At each end of a robot shoulder's swing, a cast lug on the moving arm runs into a bought buffer, 50 mm across and 20 mm thick with an M10 stud 16 mm long, and we need the piece that holds this buffer on the iron column. Taking the centre of its milled seat as datum, the lug's face stops 50 mm away and the buffer's centre must be 46 mm above the seat; the smaller of the two pads reaches 31 mm each way along the push, and the arm sweeps past 76 mm above it. The drive can press with 10,000 N m at a lever of 192 mm and the stop must hold three times that, oil and dust are about, the piece is renewed after a hard crash, and 3,000 are needed a year.

The push to hold is 3 × 10,000 / 0.192 = 156 kN, 46 mm above the seat, so the block must resist both sliding and tipping. I mill it from C45 flat bar, 60 × 60 mm and 72 mm high, which stays 4 mm under the arm. Its front face is 30 mm from the centre, and the 20 mm buffer fills the rest of the 50 mm.

Four M12 screws stand on a 34 mm square. Tipping about the far edge loads each of the two front screws with 156 × 46 × 47 / (2 × (47² + 13²)) = 71 kN, within the 82 kN proof load of a 12.9 screw. Their heads are sunk 13 mm, below the top. A 20 mm dowel in the centre of the foot takes the push: without friction it sees 156,000 / 314 = 497 MPa in shear. A soft dowel can fail at that, so it must be a hardened one, which bears about 1,000 MPa.

The buffer's M10 thread enters the front face between the screws, with 5 mm of steel left to each screw hole.

The part in build123d (millimetres):

```python
"""Stop block."""

import math
from typing import NamedTuple
from build123d import *

def sin(angle):
    return math.sin(math.radians(angle))


def tan(angle):
    return math.tan(math.radians(angle))


def corners(x, y):
    return (x, y), (-x, y), (-x, -y), (x, -y)


def facing(way, x=0, y=0, z=0):
    """The plane through a point that looks along an axis; on upright planes the second coordinate is Z."""
    across, out = {"+Z": ((1, 0, 0), (0, 0, 1)), "-Z": ((1, 0, 0), (0, 0, -1)), "+Y": ((-1, 0, 0), (0, 1, 0)), "-Y": ((1, 0, 0), (0, -1, 0)),
                   "+X": ((0, 1, 0), (1, 0, 0)), "-X": ((0, -1, 0), (-1, 0, 0))}[way]
    return Plane((x, y, z), across, out)


class Holes(NamedTuple):
    """Holes into a plane. thread: tapped depth; spot: (diameter, height) cleared above the plane for the head; jig: a 118 degree point, and reamed to the bottom."""
    name: str
    on: Plane
    at: tuple
    d: float
    depth: float
    thread: float = 0
    pitch: float = 0
    spot: tuple = ()
    countersink: float = 0
    jig: bool = False
    reamed: bool = False


class Bore(NamedTuple):
    """A bore into a plane. cored: the diameter that is open before it is cut; fit: H7, with a lead-in."""
    name: str
    on: Plane
    d: float
    depth: float
    cored: float = 0
    fit: bool = True


class Groove(NamedTuple):
    """A groove in the wall of a bore, from a plane down."""
    name: str
    on: Plane
    d: float
    width: float


class Flat(NamedTuple):
    """A face on a plane, cleared over its outline up to a height. walled: a pocket, whose outline stays."""
    name: str
    on: Plane
    outline: tuple
    height: float
    walled: bool = False
    cored: float = 0


class Bolts(NamedTuple):
    size: int
    length: int
    at: tuple


def box(w, h, r=0, x=0, y=0):
    return tuple((x + u, y + v, r) for u, v in corners(w / 2, h / 2))


LEAD = 0.8
PITCH = {3: 0.5, 4: 0.7, 5: 0.8, 6: 1, 8: 1.25, 10: 1.5, 12: 1.75, 16: 2}
CLEAR = {3: 3.4, 4: 4.5, 5: 5.5, 6: 6.6, 8: 9, 10: 11, 12: 13.5, 16: 17.5}
HEAD = {3: (5.5, 2.5), 4: (7, 3), 5: (8.5, 4), 6: (10, 5), 8: (13, 6), 10: (16, 8), 12: (18, 10), 16: (24, 14)}  # ISO 4762: diameter, socket


def cleared(name, on, bolts, grip, sunk=0):
    return Holes(name, on, bolts.at, CLEAR[bolts.size], grip + 1, spot=(HEAD[bolts.size][0] + 2, sunk) if sunk else ())


BLOCK, BLOCK_GRIP, BLOCK_BOLTS, BLOCK_DOWEL = (60, 60, 72), 59, Bolts(12, 80, corners(17, 17)), (20, 40)
BUFFER_Z = 46
BUFFER_STUD = (10, 16)


def dowel_hole(on, at, jig=False):
    return Holes("stop dowel", on, (at,), BLOCK_DOWEL[0], BLOCK_DOWEL[1] / 2 + 2, reamed=True, jig=jig)


def buffer_thread(on):
    return Holes("buffer thread", on, ((0, 0),), BUFFER_STUD[0], BUFFER_STUD[1] + 7, BUFFER_STUD[1] + 3)


BLOCK_TOP = facing("+Z", z=BLOCK_GRIP)
BLOCK_CUTS = [cleared("screw holes", BLOCK_TOP, BLOCK_BOLTS, BLOCK_GRIP, BLOCK[2] - BLOCK_GRIP), buffer_thread(facing("+Y", 0, BLOCK[1] / 2, BUFFER_Z)), dowel_hole(facing("-Z"), (0, 0))]


def path_of(points):
    """For each corner (x, y, radius) of an outline: where its arc starts, its middle, and where it ends."""
    spots = [Vector(p[0], p[1]) for p in points]
    for k, (p, here) in enumerate(zip(points, spots)):
        r = p[2] if len(p) > 2 else 0
        a, b = (spots[k - 1] - here).normalized(), (spots[(k + 1) % len(spots)] - here).normalized()
        half = a.get_angle(b) / 2
        yield (here + a * r / tan(half), here + (a + b).normalized() * (r / sin(half) - r), here + b * r / tan(half)) if r else (here, None, here)


def outline(points):
    """The face on XY inside corners (x, y, radius)."""
    if sum(a[0] * b[1] - a[1] * b[0] for a, b in zip(points, (*points[1:], points[0]))) < 0:
        points = points[::-1]
    arcs, edges = list(path_of(points)), []
    for (start, middle, end), (following, _, _) in zip(arcs, arcs[1:] + arcs[:1]):
        if middle is not None:
            edges.append(Edge.make_three_point_arc(start, middle, end))
        if (following - end).length > 1e-4:
            edges.append(Edge.make_line(end, following))
    if len(edges) == 4 and all(e.geom_type == GeomType.CIRCLE for e in edges):
        edges = [Edge.make_circle(points[0][2], Plane(edges[0].arc_center))]
    return Face(Wire(edges))


def prism(points, on, height, draft=0):
    """An outline raised from a plane; with draft it narrows as it rises, or as it sinks if the height is negative."""
    if height < 0:
        points, on = [(p[0], -p[1], *p[2:]) for p in points], Plane(on.origin, on.x_dir, -on.z_dir)
    way = Vector(0, 0, abs(height))
    return on * (Solid.extrude_taper(outline(points), way, draft) if draft else Solid.extrude(outline(points), way))


def spun(points, on=Plane.XY):
    """A half section (r, z, radius) revolved about a plane's normal."""
    return on * Solid.revolve(Plane.XZ * outline(points), 360, Axis.Z)


def rod(d, start, end, on=Plane.XY, bore=0):
    return spun(((bore / 2, start), (d / 2, start), (d / 2, end), (bore / 2, end)), on)


def moved_to(on, x, y, z=0):
    return Plane(on.from_local_coords((x, y, z)), on.x_dir, on.z_dir)


def drill_size(holes):
    return round(holes.d - (holes.pitch or PITCH[holes.d]) + 0.001, 1) if holes.thread else round(holes.d - 0.2, 1) if holes.reamed else holes.d


def cutters(cut):
    """What a machined feature takes away."""
    if isinstance(cut, Flat):
        return [prism(cut.outline, cut.on, cut.height + (0 if cut.walled else 1))]
    if isinstance(cut, Groove):
        return [rod(cut.d, -cut.width, 0, cut.on)]
    r = cut.d / 2
    if isinstance(cut, Bore):
        mouth = [(r, -LEAD), (r + LEAD, 0)] if cut.fit else [(r, 0)]
        return [spun([(0, -cut.depth), (r, -cut.depth), *mouth, (0, 0)], cut.on)]
    core, full = drill_size(cut) / 2, cut.thread or cut.depth - (0.01 if cut.jig else 1)
    line = [(0, -cut.depth - core / tan(59 if cut.jig else 70)), (core, -cut.depth), *([(core, -full), (r, -full)] if core < r else [])]
    line += [(r, r - cut.countersink / 2), (cut.countersink / 2, 0)] if cut.countersink else [(r, 0)]
    line += [(cut.spot[0] / 2, 0), (cut.spot[0] / 2, cut.spot[1]), (0, cut.spot[1])] if cut.spot else [(0, 0)]
    return [spun(line, moved_to(cut.on, *p)) for p in cut.at]


def machine(cuts):
    """Cuts a list of features into the part that is being built."""
    for kind in (Flat, Bore, Groove, Holes):
        if tools := [tool for cut in cuts if isinstance(cut, kind) for tool in cutters(cut)]:
            add(tools, mode=Mode.SUBTRACT)


points = box(*BLOCK[:2], 4)
start = 0
end = BLOCK[2]
cuts = BLOCK_CUTS

with BuildPart() as part:
    extrude(Plane.XY.offset(start) * outline(points), end - start)
    machine(cuts)

result = part.part
```
